This central body of a radio-control servo holds motor, sensor and gears between two covers, amid splashes; 50,000 a year. In mm from the middle of the whole servo's underside, as (x, z), x toward the output: 40.5×20 cover rims at z 7.2 and 28.6 have 38.9×18.4×1 sockets, 0.6 sealing rings and 1.4 screws at x ±17.6 (both ends) and 0 (top), y ±7.5; the 15.5×19 motor faces (-8.42, 23), with a 4 boss, screws at y ±5 and a 3.54 pinion meeting a 12.96 wheel at (-0.76, 25.85). A 1.2 pin starts at (-8.57, 28.8) inside a 6.4 bell, a 4 pin sleeve at (-0.76, 23.6), and a 6-bore bearing, loaded 250 N, at (10.25, 27.5) above a sensor facing z 21, with 4.5 neck, a 3 shaft up through the bearing, and screws 7.2 out at 30°; board top z 4, with 1.2 holes at x 13, y ±6.3; the lead's 6.2×3.2 notch opens at x 20.25, z 7.5.

Every gear centre depends on this body, so one moulding in PA6-GF30 carries all the lower seats. A 1.5 mm deck at z 24 to 25.5 divides gears from electronics. Ribs and a bulkhead stiffen it from below, where a thick deck would sink.

A lip at each end enters its cover with 0.05 mm of play a side. The lip ends are tapered and rounded so that the sealing rings slide on uncut.

The 1.2 mm pin needs a support above the motor pinion. A hollow 6 mm tower does this: it clears the 6.4 mm bell by 0.2 mm a side, has the pinion turning inside it, and is cut away where the 12.96 mm wheel must reach in. It narrows to 4 mm at the top.

The bearing sits on a 5.99 mm spigot over an 8 mm pedestal, both bored for the sensor. Two wall ribs end at z 4 with a peg each, and locate the board. Screw holes are cored, 1.15 mm where the threads cut.

The model, in CadQuery:

```python
"""Middle case."""

import math
import cadquery as cq


class Gear:
    def __init__(self, module, teeth, shift, backlash):
        self.module, self.teeth, self.shift, self.backlash = module, teeth, shift, backlash


case_length, case_width, case_height, corner_radius = 40.5, 20, 40, 2.2
draft_angle = 0.6
wall = 1.3
case_bottom = 7.5
case_top = 28.3
lip_inset = 0.85
lip_wall = 0.95
lip_height = 1.3
lip_bottom, lip_top = case_bottom - lip_height, case_top + lip_height
lip_lead, lip_lead_angle, lip_edge = 0.3, 20, 0.1  # rounded lead-in for the rings on both lips (ISO 3601-2)
lead_in = 0.3
root_radius = 0.3
screw_x, screw_y = 17.6, 7.5
screw_clearance = 1.6
screw_pilot = 1.15
post_radius = 1.7
pilot_start, pilot_top, pilot_depth = 9.7, 26.5, 6.3
channel_y, channel_width = 6.8, 3.6  # wall blocks lead the middle screws past the wheels
guide_d, guide_slit = 1.5, 1  # their bores open toward the wheels by less than a screw is thick
slope_screws = [(-screw_x, side * screw_y) for side in (-1, 1)]
middle_screws = [(0, side * screw_y) for side in (-1, 1)]
end_screws = [(screw_x, side * screw_y) for side in (-1, 1)]
corner_screws = slope_screws + end_screws
motor_pinion, first_wheel = Gear(0.3, 9, 0.4, 0.02), Gear(0.3, 42, -0.4, 0.03)
first_pinion, second_wheel = Gear(0.3, 11, 0.4, 0.02), Gear(0.3, 41, -0.4, 0.02)
second_pinion, third_wheel = Gear(0.3, 10, 0.4, 0.01), Gear(0.3, 42, -0.4, 0.04)
third_pinion, output_wheel = Gear(0.5, 11, 0.35, 0.01), Gear(0.5, 33, -0.35, 0.02)
end_float = 0.05
centre_allowance = 0.01
plastic_press = 0.04
stages = [(motor_pinion, first_wheel), (first_pinion, second_wheel), (second_pinion, third_wheel), (third_pinion, output_wheel)]
centres = [pinion.module * (pinion.teeth + wheel.teeth) / 2 + centre_allowance for pinion, wheel in stages]
output_x = case_length / 2 - 10
centre_x = output_x - centres[3]
second_x, motor_x = centre_x - centres[2], centre_x - centres[0]
deck_bottom, deck_top, thrust_top = 24, 25.5, 25.8
tower_d, tower_neck_d, tower_shoulder, tower_top, tower_roof, tower_gap = 6, 4, 29, 31.4, 27.9, 0.15
pedestal_d, pedestal_top, pedestal_roof = 8, 27.1, 25.2
bulkhead_x, bulkhead_wall, bulkhead_bottom = 0.4, 1.2, 14
under_boss_d, middle_boss_bottom = 3.6, 19.3
collar_d, deck_rib, deck_rib_bottom = 7, 1, 21.3
second_pin = (1.2, 10)
centre_insert_d = 4
insert_length = 2.2
insert_wall = 1.2
centre_pin_z, second_pin_z = thrust_top - insert_length, 28.8
bearing = (6, 12, 3)
lower_bearing_z = 27.5
journal_play = 0.01
shoulder_d = 7.2
motor_length = 19
motor_z = 23
motor_boss = (4, 1)
motor_screw_y = 5
motor_screw_hole = 1.8
pot_z = 21
pot_angle = 30
pot_ear_radius = 7.2
pot_bush = (4.5, 4)
pot_shaft_d = 3
board_size = (30, 15.6, 1)
board_z = motor_z - motor_length - board_size[2]
peg_x = 13
peg_y = 6.3
peg_d = 1
peg_length = 1.2
pegs = [(peg_x, side * peg_y) for side in (-1, 1)]
board_rib, board_rib_y = (1.5, 3), 7
notch_width, notch_height, notch_angle = 6.2, 3.2, 3.5  # width at the seam; the sides lean where the mould's halves shut on each other


def polar(radius, angle):
    return radius * math.cos(math.radians(angle)), radius * math.sin(math.radians(angle))


def level(z):
    return cq.Workplane("XY", origin=(0, 0, z))


def tip_d(gear):
    return gear.module * (gear.teeth + 2 + 2 * gear.shift)


def outline(inset):
    """The case's plan, set in by inset."""
    return cq.Sketch().rect(case_length - 2 * inset, case_width - 2 * inset).vertices().fillet(corner_radius - inset)


def room(inset, draw):
    """The plan of the room inside the walls, with a screw post in each corner, narrowed all round by draw."""
    return (
        cq.Sketch()
        .rect(case_length - 2 * (inset + draw), case_width - 2 * (inset + draw))
        .rarray(2 * (screw_x + post_radius), 2 * (screw_y + post_radius), 2, 2)
        .rect(4 * post_radius + 2 * draw, 4 * post_radius + 2 * draw, mode="s")
        .reset()
        .vertices("not (>X or <X or >Y or <Y)")
        .fillet(post_radius + draw)
        .reset()
        .vertices(">X or <X or >Y or <Y")
        .fillet(2 * root_radius - draw)
        .reset()
    )


def hollow(inset, z, z_floor):
    """The room from its mouth at z to its floor, with round corners there."""
    draw = abs(z_floor - z) * math.tan(math.radians(draft_angle))
    mouth = room(inset, 0).moved(cq.Location((0, 0, z)))
    floor = room(inset, draw).moved(cq.Location((0, 0, z_floor)))
    cutter = cq.Workplane("XY").placeSketch(mouth, floor).loft(ruled=True)
    return cutter.faces(">Z" if z_floor > z else "<Z").edges().fillet(root_radius)


def lips():
    """The lips that locate both covers; each end has a rounded lead-in over which its ring slides."""
    end_inset = lip_inset + lip_lead * math.tan(math.radians(lip_lead_angle))
    sections = ((end_inset, lip_bottom), (lip_inset, lip_bottom + lip_lead), (lip_inset, lip_top - lip_lead), (end_inset, lip_top))
    spigot = (
        cq.Workplane("XY")
        .placeSketch(*[outline(inset).moved(cq.Location((0, 0, z))) for inset, z in sections])
        .loft(ruled=True)
    )
    return spigot.edges().filter(lambda e: e.BoundingBox().zlen < 0.1).fillet(lip_edge)


def channels(z):
    """The two wall blocks that lead the middle screws."""
    block = cq.Sketch().rect(channel_width, channel_width).vertices().fillet(0.5)
    return (
        level(z)
        .pushPoints([(0, side * (channel_y + channel_width / 2)) for side in (-1, 1)])
        .placeSketch(block)
        .extrude(case_height - z, taper=draft_angle)
    )


def placed(tool, places):
    """Copies of a body at each of the places."""
    shape = tool.val()
    return cq.Workplane("XY").newObject([shape.moved(cq.Location((x, y, 0))) for x, y in places])


def bore(d, z_from, z_to, mouth=0, taper=0):
    """A round body or hole along Z. As a hole it may have a lead-in of mouth at z_from, and narrow from there by taper degrees."""
    way, end = math.copysign(1, z_to - z_from), d / 2 - abs(z_to - z_from) * math.tan(math.radians(taper))
    entry = [(d / 2 + mouth, z_from), (d / 2, z_from + way * mouth)] if mouth else [(d / 2, z_from)]
    return (
        cq.Workplane("XZ")
        .polyline([(0, z_from), *entry, (end, z_to), (0, z_to)])
        .close()
        .revolve(360, (0, 0, 0), (0, 1, 0))
    )


def cone(x, y, z_from, z_to, r_from, r_to):
    return cq.Solid.makeCone(r_from, r_to, z_to - z_from, cq.Vector(x, y, z_from))


def screw_ways(z, z_to):
    """Guides for the two middle screws, slit where the wheels pass."""
    slits = (
        level(z)
        .pushPoints([(0, side * (screw_y - guide_d / 2)) for side in (-1, 1)])
        .rect(guide_slit, guide_d)
        .extrude(z_to - z, taper=-draft_angle)
    )
    return slits.union(placed(bore(guide_d, z, z_to, taper=-draft_angle), middle_screws))


def pinion_well():
    """The bore that centres the motor and runs on into the tower, round its pinion."""
    return cone(motor_x, 0, motor_z, tower_roof, motor_boss[0] / 2 + 0.03, motor_boss[0] / 2 - 0.03)


def notch(depth):
    """The grommet's notch in the end wall."""
    lean = math.tan(math.radians(notch_angle))
    bottom = notch_width / 2 + lip_height * lean
    top = notch_width / 2 - notch_height * lean
    z_top = lip_bottom + lip_height + notch_height
    return (
        cq.Workplane("YZ", origin=(case_length / 2, 0, 0))
        .polyline([(-bottom, lip_bottom), (bottom, lip_bottom), (top, z_top), (-top, z_top)])
        .close()
        .extrude(-depth)
    )


def pot_screws():
    return [(output_x + x, y) for x, y in (polar(pot_ear_radius, pot_angle + turn) for turn in (0, 180))]


def motor_screws():
    return [(motor_x, side * motor_screw_y) for side in (-1, 1)]


inner = lip_inset + lip_wall
boss_top, board_top = lower_bearing_z + bearing[2] - 2 * end_float, board_z + board_size[2]
case = level(case_bottom).placeSketch(outline(0)).extrude(case_top - case_bottom, taper=draft_angle)
case = case.union(lips())
case = case.cut(hollow(inner, lip_bottom, deck_bottom))
case = case.cut(hollow(inner, lip_top, deck_top).cut(channels(deck_bottom)))

# Under the deck: bulkhead, ribbed collar under the pedestal, motor seat, and bosses for screws and the centre pin
case = case.union(
    level(deck_bottom)
    .center(bulkhead_x, 0)
    .rect(bulkhead_wall, case_width - inner)
    .extrude(bulkhead_bottom - deck_bottom, taper=draft_angle)
)
rib_length = case_length / 2 - inner / 2 - bulkhead_x
collar = (
    bore(collar_d, deck_bottom, deck_rib_bottom, taper=draft_angle)
    .translate((output_x, 0, 0))
    .union(
        level(deck_bottom)
        .center(output_x, 0)
        .rect(deck_rib, case_width - inner)
        .extrude(deck_rib_bottom - deck_bottom, taper=draft_angle)
    )
    .union(
        level(deck_bottom)
        .center(bulkhead_x + rib_length / 2, 0)
        .rect(rib_length, deck_rib)
        .extrude(deck_rib_bottom - deck_bottom, taper=draft_angle)
    )
)
case = case.union(collar)
for places, bottom in ((middle_screws, middle_boss_bottom), (pot_screws(), pot_z)):
    case = case.union(placed(bore(under_boss_d, deck_bottom, bottom, taper=draft_angle), places))
seat = (
    level(deck_bottom)
    .center(motor_x, 0)
    .circle(motor_boss[0] / 2 + wall)
    .extrude(motor_z - deck_bottom)
    .union(
        level(deck_bottom)
        .center(motor_x, 0)
        .slot2D(2 * motor_screw_y + under_boss_d, under_boss_d, 90)
        .extrude(motor_z - deck_bottom)
    )
)
case = case.union(seat)
case = case.union(
    level(deck_bottom)
    .center(centre_x, 0)
    .circle(centre_insert_d / 2 + insert_wall)
    .extrude(motor_z - deck_bottom)
)

# Two wall ribs on whose ends the board is seated, each with a peg through it
case = case.union(
    level(deck_bottom)
    .pushPoints([(peg_x, side * board_rib_y) for side in (-1, 1)])
    .rect(*board_rib)
    .extrude(board_top - deck_bottom, taper=draft_angle)
)
for x, y in pegs:
    case = case.union(cone(x, y, board_top - peg_length, board_top, peg_d / 2 - 0.05, peg_d / 2))

# Tower: it carries the second gear's pin, and is open toward the first wheel
clear = tip_d(first_wheel) / 2 + tower_gap
tower = (
    level(tower_shoulder)
    .center(second_x, 0)
    .circle(tower_neck_d / 2)
    .extrude(tower_top - tower_shoulder)
    .union(cone(second_x, 0, deck_top, tower_shoulder, tower_d / 2, tower_d / 2 - 0.05))
    .cut(cone(centre_x, 0, deck_top, tower_top, clear, clear + 0.06))
)
case = case.union(tower)
case = case.cut(pinion_well())
case = case.cut(cone(motor_x, 0, motor_z, motor_z + lead_in, motor_boss[0] / 2 + lead_in, motor_boss[0] / 2))
case = case.cut(bore(second_pin[0], tower_top, second_pin_z, 0.1).translate((second_x, 0, 0)))
case = case.cut(bore(centre_insert_d - plastic_press, deck_top, centre_pin_z, 0.2).translate((centre_x, 0, 0)))

# Pedestal and spigot for the lower bearing
pedestal = (
    bore(pedestal_d, deck_top, pedestal_top, taper=draft_angle)
    .union(bore(shoulder_d, pedestal_top, lower_bearing_z))
    .union(bore(bearing[0] - journal_play, lower_bearing_z, boss_top))
)
pedestal = pedestal.edges("%CIRCLE").edges(cq.selectors.RadiusNthSelector(0)).edges("<Z").fillet(0.1)
pedestal = pedestal.edges(">Z").chamfer(lead_in)
case = case.union(pedestal.translate((output_x, 0, 0)))
case = case.cut(bore(pot_bush[0] + 0.1, deck_rib_bottom, pedestal_roof, lead_in, draft_angle).translate((output_x, 0, 0)))
case = case.cut(cone(output_x, 0, pedestal_roof, boss_top, pot_shaft_d / 2 + 0.15, pot_shaft_d / 2 + 0.1))

# Screw holes and the grommet's notch
case = case.cut(screw_ways(deck_top, lip_top))
case = case.cut(placed(bore(screw_clearance, lip_top, pilot_top, 0.2, draft_angle), corner_screws))
case = case.cut(placed(bore(screw_clearance, lip_bottom, pilot_start, 0.2, draft_angle), corner_screws))
case = case.cut(placed(bore(screw_pilot, pilot_start, pilot_start + pilot_depth, 0.15, draft_angle), corner_screws))
for places, mouth in ((corner_screws, pilot_top), (middle_screws, deck_top)):
    case = case.cut(placed(bore(screw_pilot, mouth, pilot_top - pilot_depth, 0.15, draft_angle), places))
case = case.cut(placed(bore(screw_pilot, pot_z, deck_top - 0.7, 0.15, draft_angle), pot_screws()))
case = case.cut(placed(bore(motor_screw_hole, motor_z, deck_top), motor_screws()))
case = case.cut(notch(inner + 0.2))

result = case
```
